A rental robot's controller plugs into a snap-in socket under the deck, and this part holds that socket against cable tugs of 40 N. Measured from the socket's front bearing plane and the deck's underside, there are two M3 threads in the deck, on the centre line, 10 and 40 mm to the rear; the screws are 6 mm long and must end flush with the top of the 4 mm deck. The socket's axis lies 12 mm down. Its body is 6.9 mm high and 16.3 mm wide over its snap arms, with a key 2 mm wide and 1.2 mm deep underneath. It goes in from the front, where wings 21 mm across bear, and its barbs catch 2.5 mm behind them. Motor terminals stand 24 mm either side of the centre line. The robot works indoors, and 2,000 are built a year.

The barbs and the screws both set the thickness. A 2 mm plate plus its coating nearly fills the 2.5 mm behind the wings, where 1 mm would let the socket rattle. It also brings the 6 mm screws flush with the deck's top.

An L of DC01 steel, laser cut and bent once, needs no tool of its own at 2,000 a year. Powder coating protects it, and the window has 0.4 mm of total play to leave room for the coat.

The window is 16.7 × 7.3 mm, with a notch below for the key, so the socket goes in one way up. Its top edge stays 4.35 mm clear of the bend and keeps its shape. At 24 mm wide, the plate backs the wings fully and passes between the terminals.

A 40 N tug acts 11 mm below the middle of the flange. At the front screw hole, the most stressed section, this gives 440 / 13.7 = 32 MPa.

The model, in CadQuery:

```python
"""Socket holder."""

import cadquery as cq

M3_CLEAR = 3.4
SPARE_PITCH = 30
SOCKET_W = 12.9
SOCKET_H = 6.9
SNAP_GAP = 0.9
SNAP_T = 0.8
CATCH_W = 2
CATCH_H = 1.2
HOLDER_T, HOLDER_W, HOLDER_BEND_R, HOLDER_CORNER_R = 2, 24, 2, 3
HOLDER_Y, HOLDER_L, HOLDER_DROP, SOCKET_DROP = -70, 46, 21, 12
WINDOW_PLAY = 0.4  # round the socket, with room for the coat
SNAP_SPAN = SOCKET_W + 2 * (SNAP_GAP + SNAP_T)

HOLDER_HOLES = [(0, -2 * SPARE_PITCH), (0, -SPARE_PITCH)]


def window_corners():
    """The holder's window about the socket's axis, with a notch below that keys the socket by its catch."""
    x, z = (SNAP_SPAN + WINDOW_PLAY) / 2, (SOCKET_H + WINDOW_PLAY) / 2
    notch = (CATCH_W + WINDOW_PLAY) / 2
    half = [(x, z), (x, -z), (notch, -z), (notch, -z - CATCH_H)]
    return [*[(-x, z) for x, z in half], *reversed(half)]


holder = (
    cq.Workplane("YZ")
    .polyline([(0, 0), (0, -HOLDER_DROP), (HOLDER_T, -HOLDER_DROP), (HOLDER_T, -HOLDER_T), (HOLDER_L, -HOLDER_T), (HOLDER_L, 0)])
    .close()
    .extrude(HOLDER_W / 2, both=True)
    .edges("|X").edges(cq.selectors.NearestToPointSelector((0, 0, 0)))
    .fillet(HOLDER_BEND_R + HOLDER_T)
    .edges("|X").edges(cq.selectors.NearestToPointSelector((0, HOLDER_T, -HOLDER_T)))
    .fillet(HOLDER_BEND_R)
    .edges("|Z and >Y").fillet(HOLDER_CORNER_R)
    .edges("|Y and <Z").fillet(HOLDER_CORNER_R)
    .faces(">Z").workplane(origin=(0, 0, 0))
    .pushPoints([(x, y - HOLDER_Y) for x, y in HOLDER_HOLES])
    .hole(M3_CLEAR, HOLDER_T)
)
window = (
    cq.Workplane("XZ", origin=(0, 0, -SOCKET_DROP))
    .polyline(window_corners())
    .close()
    .extrude(-HOLDER_T)
)

result = holder.cut(window)
```
